Design the shelf that carries a 6.5 kg battery above a castor in the right front of a pallet robot; we need 200 a year. Measure x from the robot's centreline and y forward from the bulkhead. A leg plate's upright face at x 193 and a second plate's top edge, x 317 to 327 and y 0 to 75, support it. The battery covers x 199 to 365, y 83 to 219, and its strap takes M5 at (305, 67.5) and (305, 234.5). The castor below pushes up with at most 0.85 kN, trails 30 mm, and takes M8 at x 240 and 320, y 120 and 180. A gearmotor, 62 mm wide about x 255 and reaching y 72, with a 96 x 10 mm flange against the bulkhead, is lowered past the shelf 35 mm ahead of its seat. The side cover is at x 375; the front cover slopes from (204, 290) to (375, 220).

The gearmotor's way in shapes this shelf more than its load does. Shifted 35 mm forward, the motor reaches y 107, so a 68 mm wide notch runs to y 109. Its flange reaches x 303, so the arm back to the bulkhead starts at x 309. That arm lies on the second leg plate, and the shelf's inner edge is welded to the first.

It is laser-cut from 8 mm S355, then tapped. Even as a plain cantilever from the 135 mm inner edge, 0.85 kN at 117 mm gives 99 N·m, or about 69 MPa. The thickness also gives the castor's M8 screws their thread, with no nuts under the battery.

The plate follows the battery's outline. One ear at the front and the wide root of the arm at the rear carry the strap's screws, and the front ear slopes away outward to clear the cover. The notch's inner corners have 6 mm radii.

The part in CadQuery (millimetres):

```python
"""Right shelf, as seen facing the robot's nose. The lift's gearmotor comes out through its notch.

Here y points to the rear, and the bulkhead's front face lies at y = -15.
"""

import cadquery as cq

FORK_X = 255
LEG_GAP = 124
LEG_T = 10
BULKHEAD_Y = -3
BULKHEAD_T = 12
SHELF_T = 8
SHELF_NOTCH = (34, -124)
CASTOR_X = 280
CASTOR_Y = -165
CASTOR_HOLES = (60, 80)
BATTERY = (165, 135, 130)
BATTERY_X = 282
BATTERY_Y = -166
STRAP_X = 305
STRAP_FOOT = 22
BATTERY_PLAY = 0.5
SIDES = (-1, 1)
WEB_X, GUSSET_X = FORK_X - LEG_GAP / 2 - LEG_T, FORK_X + LEG_GAP / 2  # inner faces of the leg plates
WELL_Y = BULKHEAD_Y - BULKHEAD_T
STRAP_SCREW_Y = [BATTERY_Y + s * (BATTERY[1] / 2 + STRAP_FOOT - 6) for s in SIDES]
SHELF_EDGE = BATTERY_X + BATTERY[0] / 2 + BATTERY_PLAY

inner, outer, rear = WEB_X + LEG_T, SHELF_EDGE, BATTERY_Y + BATTERY[1] / 2
front, (half, notch) = STRAP_SCREW_Y[0] - 8, SHELF_NOTCH
shelf = (
    cq.Workplane("XY")
    .polyline([
        (inner, BATTERY_Y - BATTERY[1] / 2),
        (STRAP_X - 30, BATTERY_Y - BATTERY[1] / 2),
        (STRAP_X - 16, front),
        (STRAP_X + 10, front),
        (outer, BATTERY_Y - BATTERY[1] / 2),
        (outer, rear),
        (GUSSET_X + LEG_T, rear),
        (GUSSET_X + LEG_T, WELL_Y),
        (GUSSET_X - 8, WELL_Y),
        (GUSSET_X - 8, STRAP_SCREW_Y[1] + 8),
        (FORK_X + half, STRAP_SCREW_Y[1] + 8),
        (FORK_X + half, notch),
        (FORK_X - half, notch),
        (FORK_X - half, rear),
        (inner, rear),
    ])
    .close()
    .extrude(SHELF_T)
    .edges("|Z")
    .filter(lambda e: abs(e.Center().y - notch) < 0.1)
    .fillet(6)
)
shelf = (
    shelf.faces(">Z")
    .workplane(origin=(0, 0, SHELF_T))
    .pushPoints([(STRAP_X, y) for y in STRAP_SCREW_Y])
    .hole(5)  # M5
)
shelf = (
    shelf.faces(">Z")
    .workplane(origin=(CASTOR_X, CASTOR_Y, SHELF_T))
    .rarray(CASTOR_HOLES[1], CASTOR_HOLES[0], 2, 2)
    .hole(8)  # M8
)

result = shelf
```
